- Pinches the snare strap of a marching drum onto its moving carrier.
- The carrier offers a flat face, 29.6 x 10.1 mm, with two M3 threads 10.5 mm either side of its centre. The screws are M3 x 12 with 5.6 mm heads.
- Between them lies a polyester strap 15 mm wide, doubled to 0.62 mm, running across the face's short side.
- It must hold 110 N of strap pull without slipping, and release when a teacher loosens the screws.
- In plain view beside the lever, touched by hands, rained on.
- Needed: 6,000 a year.

A smooth flat bar would spread the screws' force over the whole strap and could let it creep. This one presses mainly on two ridges. A recess 12 x 5.5 mm and 2.5 mm deep in its underside leaves a ridge about 2.3 mm wide above and below, each lying across the strap.

The bar is 5 mm thick, so that it stays stiff between screws 21 mm apart. Their spacing leaves 1.5 mm on each side of the strap, and the 3.4 mm holes let the bar settle squarely.

Recess, holes and rounded show edges all come out of one simple two-part die, so it is cast in zinc and chromed. The sides have 1.5 degrees of draft. At 29.6 x 10.1 mm the bar is flush with the carrier's face all round, which leaves no overhanging edge for fingers. The front edges are rounded at 0.8 mm.

CAD program (CadQuery, mm):

```python
"""Clamp bar."""

import cadquery as cq

M3_CLEAR = 3.4
CLAMP_X = 10.5
BAR_W = 30
BAR_H = 10.5
CLAMP_BAR_T = 5
DRAFT = 1.5

bar = (
    cq.Workplane("XY")
    .placeSketch(cq.Sketch().rect(BAR_W - 0.4, BAR_H - 0.4).vertices().fillet(1.5))
    .extrude(CLAMP_BAR_T, taper=DRAFT)
    .faces(">Z")
    .edges()
    .fillet(0.8)
)

# leaves two ridges that bite the strap
recess = (
    cq.Workplane("XY")
    .placeSketch(cq.Sketch().rect(12, BAR_H - 5).vertices().fillet(1))
    .extrude(CLAMP_BAR_T - 2.5, taper=3)
    .faces(">Z")
    .edges()
    .fillet(0.5)
)

result = (
    bar.cut(recess)
    .faces("<Z")
    .workplane(origin=(0, 0, 0))
    .rarray(2 * CLAMP_X, 1, 2, 1)
    .hole(M3_CLEAR)
)
```
